This is the flat centre of the visible face of a wide drawer. Datum: the middle of the face, which is 655.5 x 192 mm when finished. A glued border takes 6 mm of that on every edge and will be rebated to suit your thickness.

Behind it is the drawer box's front, 15 mm thick. Two 3.5 x 25 screws come through that from inside, at 269.75 mm either side of the middle. Four handle posts stand on your face at ±132 and ±240 mm, 12 mm above the middle. Their M4 x 40 screws start inside the box, under 1.25 mm washers; each post is tapped 11.2 mm deep and wants at least 8 mm of thread.

Hands pull with up to 40 N, and a child may put 267 N on the upper edge. It must stay flat through dry winters and damp summers, under white paint. 8,000 a year.

The handle screws settle the thickness. Of their 40 mm, the washer and box front use 16.25 mm. To leave between 8 and 11.2 mm of thread in the posts, the slab must be 12.55 to 15.75 mm thick. I use 15 mm plywood, which leaves 8.75 mm.

Plywood stays flat and keeps its size when the air changes, and it holds short screws better than MDF. That matters here, as the two box screws reach only 10 mm into it. Their pilots are 2.5 mm across and 11.5 mm deep, so 3.5 mm of sheet stays unbroken under the paint.

The blank is sawn to 643.5 × 180 mm, which leaves 6 mm for the border all round. The four handle holes are 5 mm, giving the M4 screws some play to line up through two layers. All holes are drilled in one jig.

CAD program (FreeCAD, mm):

```python
"""Wide front. The origin is the middle of its back; the visible face is at z = SLAB_T, and y points up."""

import FreeCAD as App
import Part
from FreeCAD import Vector

CASE_W = 1420
POST = 50
INNER = CASE_W / 2 - POST
ROW_PITCH = 195
DIVIDER_X = 300
PILOT = 2.5
SHORT_PILOT_DEPTH = 11.5
GAP = 3
SLAB_T = 15
LIPPING = 6
FRONT_H = ROW_PITCH - GAP
FRONT_W = {"wide": INNER - 1.5 * GAP, "centre": 2 * DIVIDER_X - GAP, "narrow": INNER - DIVIDER_X - 1.5 * GAP}
BOX_INSET = 13
FIXING_INSET = 45
BOX_W = {size: w - 2 * BOX_INSET for size, w in FRONT_W.items()}
KNOB_X = 140
PULL_X, PULL_RISE, PULL_CENTRES = 186, 12, 108
M4_CLEAR = 5
HARDWARE = {  # screw places from the middle of a front
    "wide": [(s * PULL_X + t * PULL_CENTRES / 2, PULL_RISE) for s in (-1, 1) for t in (-1, 1)],
    "centre": [(-KNOB_X, 0), (KNOB_X, 0)], "narrow": [(0, 0)]}


def fixing_places(size):
    return [(s * (BOX_W[size] / 2 - FIXING_INSET), 0) for s in (-1, 1)]


size = "wide"

pilots = [Part.makeCylinder(PILOT / 2, SHORT_PILOT_DEPTH, Vector(x, y, 0)) for x, y in fixing_places(size)]
screw_holes = [Part.makeCylinder(M4_CLEAR / 2, SLAB_T + 2, Vector(x, y, -1)) for x, y in HARDWARE[size]]

length = FRONT_W[size] - 2 * LIPPING
height = FRONT_H - 2 * LIPPING
front = Part.makeBox(length, height, SLAB_T, Vector(-length / 2, -height / 2, 0))
front = front.cut(Part.makeCompound(screw_holes + pilots))

result = front
Part.show(result)
```
